This is the outer skin of the keypad on a hand-held water dispenser. It covers a clear panel and passes finger pressure to five switches. Positions are measured down from the middle of the panel's upper edge.

- The panel lies 0.4 mm deep in a recess 115.6 mm long. The recess is 63.6 mm wide at the top and halfway down, and 48.6 mm at the lower end, with bowed sides.
- Four panel holes of 14 mm: 71.5 mm down, 9 mm to each side; 88.5 mm down, 17.5 mm to each side.
- One 18 mm hole for the dispense key, 96.5 mm down in the middle.
- In each hole a 3.5 mm switch button stands 0.5 mm above the panel and travels 0.25 mm.
- Keep 36 × 26 mm clear for the display, centred 32.5 mm down, and show two 3 mm lamps, 56 mm down and 8.7 mm to each side.
- Wet fingers and wiping: no water may enter the holes.
- Yearly need: 2,000.

One unbroken skin over all five holes keeps water out, so the keys are raised areas of the foil itself. It is 0.3 mm PET, embossed hot over a tool; windows and outline are then routed. Glued down, its edge lies 0.1 mm below the surrounding face, where a cloth does not catch it.

The keys are embossed 0.5 mm, so their undersides just touch the buttons without pressing them. Outside they stand 0.4 mm above the face and can be felt. Their flanks slope at 45°.

Four keys are 12 mm across and the dispense key is 16 mm, so it can be told by touch. Each is 2 mm smaller than its hole. That leaves a free ring of flat foil 1 mm wide, which keeps the key's flank clear of the glued edge. The ring is too narrow to bend by 0.25 mm itself; the key's flat top dishes over the button instead. Reckoned as a flat PET disc held round a 14 mm hole, the foil takes roughly 3 to 4 N at its middle to sink 0.25 mm, on top of the switch's own force. Between neighbouring holes at least 3.2 mm of foil stays glued.

The panel below is clear and has no holes over display and lamps, so they need only openings in the foil. The lamp windows are 4 mm, 0.5 mm larger all round than the lamps.

The model, in CadQuery:

```python
"""Keypad foil. From its glued face: five embossed keys, and windows for display and lamps.
y = 0 lies 5 above the panel's upper edge."""

import math
import cadquery as cq

SIDES = (-1, 1)
PANEL_TOP = -5
PANEL_END = -120
PANEL_HALF = (31.5, 31.5, 24)
SCREEN, SCREEN_Y = (36, 26), -37.5
LAMPS, LAMP_WINDOW = [(s * 8.7, -61) for s in SIDES], 4
KEYS, KEY_D = [(s * x, y) for x, y in ((9, -76.5), (17.5, -93.5)) for s in SIDES], 12
DRAW_KEY, DRAW_KEY_D = (0, -101.5), 16
FOIL_T = 0.3
EMBOSS = 0.5
FACE_KEYS = [*((at, KEY_D) for at in KEYS), (DRAW_KEY, DRAW_KEY_D)]


def slope(degrees):
    return math.tan(math.radians(degrees))


def peg(at, d, length, draft):
    """A round peg or hole, which narrows by its draft."""
    return cq.Solid.makeCone(d / 2, d / 2 - length * slope(draft), length, cq.Vector(*at))


middle = (PANEL_TOP + PANEL_END) / 2
panel = (
    cq.Workplane("XY")
    .moveTo(PANEL_HALF[0], PANEL_TOP)
    .threePointArc((PANEL_HALF[1], middle), (PANEL_HALF[2], PANEL_END))
    .lineTo(-PANEL_HALF[2], PANEL_END)
    .threePointArc((-PANEL_HALF[1], middle), (-PANEL_HALF[0], PANEL_TOP))
    .close()
    .extrude(FOIL_T)
    .edges("|Z")
    .fillet(4)
)

screen = (
    cq.Workplane("XY")
    .center(0, SCREEN_Y)
    .rect(*SCREEN)
    .extrude(FOIL_T)
    .edges("|Z")
    .fillet(1.5)
)
lamps = cq.Workplane("XY").pushPoints(LAMPS).circle(LAMP_WINDOW / 2).extrude(FOIL_T)

foil = panel.cut(screen).cut(lamps)
for at, d in FACE_KEYS:
    foil = foil.union(cq.Workplane(obj=peg((*at, FOIL_T), d, EMBOSS, 45)))
    foil = foil.cut(cq.Workplane(obj=peg((*at, 0), d, EMBOSS, 45)))

result = foil
```
